This piece, needed 400 times a year, carries a small stirrer's shaft in the PTFE lid of a measuring cell, and the operator pulls it out by hand with the shaft in it. Heights count from the seat in the lid, a recess of 14.25 mm: below it runs a 12 mm port with a lead-in, closed at 8.5 by a floor with a hole for the stirrer; the shaft is 3 mm thick above the seat and 4 mm below, its step carries the lower of two 3 × 7 × 3 ball bearings at height 0, a pulley rests on the upper one at 13, and a 4 × 8 × 2 lip seal must keep acid vapour from both. The shaft turns at up to 3,000 rpm, and a belt pulls it sideways with 2 N at height 20.25.

The belt pulls 8.75 mm above the upper bearing's middle, so I set the bearings as far apart as the heights allow: 0 to 3 and 10 to 13. With 10 mm between their middles the upper one carries 2 × 18.75 / 10 = 3.8 N, which is little for its size.

Acetal rod turns accurately, resists the vapour at this distance from the sample, and takes a light press. Each bearing has a 6.96 mm seat, bored from its own end against a shoulder. The 6 mm bore between them leaves those shoulders. The lip seal sits in an 8 mm recess at the foot, and the bore behind it is opened to 7.36, so the lower bearing passes freely to its seat.

Outside, an 11.94 mm spigot, 8 long, stops 0.5 short of the port's floor. One O-ring of 1 mm cord in its groove seals and holds it, yet lets it be pulled by hand. The 14 mm body stands in the recess.

CAD program (CadQuery, mm):

```python
"""Stirrer housing. The bearings lie on shoulders, where the pulley and the shaft's step keep them; the lip seal is pressed into its foot."""

import cadquery as cq

SEAT_D = 14
HOUSING_H = 13
HOUSING_FOOT = 8
BEARING = (3, 7, 3)
SHAFT_SEAL = (4, 8, 2)
STIRRER_PORT_D = 12
STIRRER_SEAL = -4


def ring_groove(r, z, deep, wide):
    """The corners of an O-ring's groove, from below."""
    return [(r, z - wide / 2), (r - deep, z - wide / 2), (r - deep, z + wide / 2), (r, z + wide / 2)]


def spigot(length, port, seal):
    """From its end up to its shoulder: it slips into a port of the head, and an O-ring of 1 holds it there with 5 N."""
    r = port / 2 - 0.03
    return [(r, -length), *ring_groove(r, seal, 0.77, 1.4), (r, 0)]


h, seat, wide, mouth = HOUSING_H, BEARING[1] / 2 - 0.02, BEARING[2], SHAFT_SEAL[1] / 2
housing = (
    cq.Workplane("XZ")
    .polyline([
        (mouth, -HOUSING_FOOT), *spigot(HOUSING_FOOT, STIRRER_PORT_D, STIRRER_SEAL),
        (SEAT_D / 2, 0), (SEAT_D / 2, h), (seat, h), (seat, h - wide),
        (3, h - wide), (3, wide), (seat, wide), (seat, -0.3), (seat + 0.2, -0.8),
        (seat + 0.2, SHAFT_SEAL[2] - HOUSING_FOOT), (mouth, SHAFT_SEAL[2] - HOUSING_FOOT),
    ])
    .close()
    .revolve(360, (0, 0, 0), (0, 1, 0))
)
housing = housing.faces("<Z").edges(cq.selectors.RadiusNthSelector(0)).chamfer(0.3)
housing = housing.faces("<Z").edges(cq.selectors.RadiusNthSelector(-1)).chamfer(0.6)
housing = housing.faces(">Z").edges(cq.selectors.RadiusNthSelector(-1)).chamfer(0.5)
housing = housing.faces(">Z").edges(cq.selectors.RadiusNthSelector(0)).chamfer(0.3)

result = housing
```
